Each end of a robot's two levelling rods swings on an overhung pin; four a robot make 1,200 a year. Measured inwards from the outer face of the cast boss, the cones of two 40 × 68 taper bearings have their backs at 6 and 66 mm, and the rod's eye, 42 mm wide with a Ø40 bore, is centred at 100. The eye loads the pin crosswise with up to 12.7 kN in both directions. A spacer ground to the preload lies between the cones, and a collar 13 mm long between the inner cone and the eye. The pin must clamp eye and cones into one stack, so that the bearings keep their preload. A cap leaves 2 mm beyond the boss's outer face.

Bending sets the steel. The near bearing's load centre is about 38 mm from the eye's middle, so 12.7 kN gives 480 N m, and a Ø40 shank sees 480,000 / 6,283 = 76 MPa. Heat-treated 42CrMo4 bears that in both directions with a good margin.

The pin works as a clamping bolt. A Ø50 head, 6 mm thick, bears on the outer cone and ends flush with the boss, inside the cap's 2 mm. At the other end an M35 × 1.5 thread takes a bearing lock nut against the eye. A neck of 32.6 mm lets the thread run out.

The shank is ground to 39.985, so that the cones slide along it as the nut draws them up. The pin would turn with the nut, and its head lies sunk in the boss, so a 17 mm hexagon socket, 14 deep, is broached through the head into the shank to hold it.

CAD program (CadQuery, mm):

```python
"""Rod pin; z = 0 on the outer face of the boss, and inwards is -z."""

import math
import cadquery as cq

SLIDING_FIT = 0.015  # g6 journals and H7 housings of the rings that are slid up to set a preload
LEAD = 1  # the lead-in at each end and step

ROD_BEARING_BORE, ROD_BEARING_WIDTH, ROD_BEARING_CUP = 40, 19, 14.5  # 32008
ROD_SEAL_BORE = 50
ROD_NUT_THREAD = 35
ROD_CAP_SPIGOT = 10.5
ROD_BOSS = 76
ROD_GAP = 3
ROD_EYE_WIDTH = 42
ROD_REACH = ROD_BOSS + ROD_GAP + ROD_EYE_WIDTH / 2  # from a rod's middle to the cap face of its boss

ROD_NUT_Z = -ROD_REACH - ROD_EYE_WIDTH / 2
ROD_BEARING_Z = -ROD_CAP_SPIGOT + ROD_BEARING_WIDTH - ROD_BEARING_CUP  # the back of the outer cone
ROD_PIN_KEY_ACROSS, ROD_PIN_KEY_DEPTH = 17, 14  # holds the pin while its nut is turned

thread = ROD_NUT_THREAD / 2
relief = 32.6 / 2
journal = (ROD_BEARING_BORE - SLIDING_FIT) / 2
head = ROD_SEAL_BORE / 2

ROD_PIN = [
    (0, ROD_NUT_Z - 10),
    (thread - LEAD, ROD_NUT_Z - 10),
    (thread, ROD_NUT_Z - 10 + LEAD),
    (thread, ROD_NUT_Z + 1 - LEAD),
    (thread - LEAD, ROD_NUT_Z + 1),
    (relief, ROD_NUT_Z + 1),
    (relief, ROD_NUT_Z + 5),
    (journal - LEAD, ROD_NUT_Z + 5),
    (journal, ROD_NUT_Z + 5 + LEAD),
    (journal, ROD_BEARING_Z),
    (head - LEAD, ROD_BEARING_Z),
    (head, ROD_BEARING_Z + LEAD),
    (head, -LEAD),
    (head - LEAD, 0),
    (0, 0),
]

pin = cq.Workplane("XZ").polyline(ROD_PIN).close().revolve(360, (0, 0, 0), (0, 1, 0))

# a hexagon socket for an ISO 2936 key, drilled for the broach
pin = (
    pin.faces(">Z").workplane()
    .hole(ROD_PIN_KEY_ACROSS, ROD_PIN_KEY_DEPTH + 3)
    .faces(">Z").workplane()
    .polygon(6, (ROD_PIN_KEY_ACROSS + 0.1) / math.cos(math.pi / 6))
    .cutBlind(-ROD_PIN_KEY_DEPTH)
)

result = pin
```
